Thirteen pins and axles on one machine need the same end cap, to stop them sliding out. That makes 130 a year.

Each pin ends flush with the outer face of its lug or tube, and has an M16 thread on its axis. The pins are 40 or 50 mm in diameter, in bores of the same nominal size. An M16 hexagon bolt holds the cap.

Two places set limits. At the stabilizer legs, a tube's edge lies 40 mm from the pin's axis. On a hose reel, the cap presses a rubber brake ring of 65 mm outside and 50 mm inside diameter, and should cover it fully.

Side pushes along the pins are small. Mud and wash water everywhere.

A plain disc does the job at all thirteen places. The brake ring asks for at least 65 mm, and the tube's edge allows less than 80. I take 65 mm, which leaves 7.5 mm to that edge and overlaps a 50 mm bore by 7.5 mm all round.

The hole is 17.5 mm, the usual clearance for M16. The disc is 10 mm thick, so that it stays flat under the bolt while its rim presses the brake ring.

Laser-cut S355 plate needs no second operation apart from paint. Turning would add work without a use, as neither the rim nor the faces run against anything precise.

The part in OpenSCAD (millimetres):

```openscad
// Medium cap.

$fn = 96;

diameter = 65;
thickness = 10;
clearance = 17.5;  // clearance hole for M16
eps = 0.01;

module cap(diameter, thickness, hole) {
    difference() {
        cylinder(d = diameter, h = thickness);
        translate([0, 0, -eps])
            cylinder(d = hole, h = thickness + 2 * eps);
    }
}

cap(diameter, thickness, clearance);
```
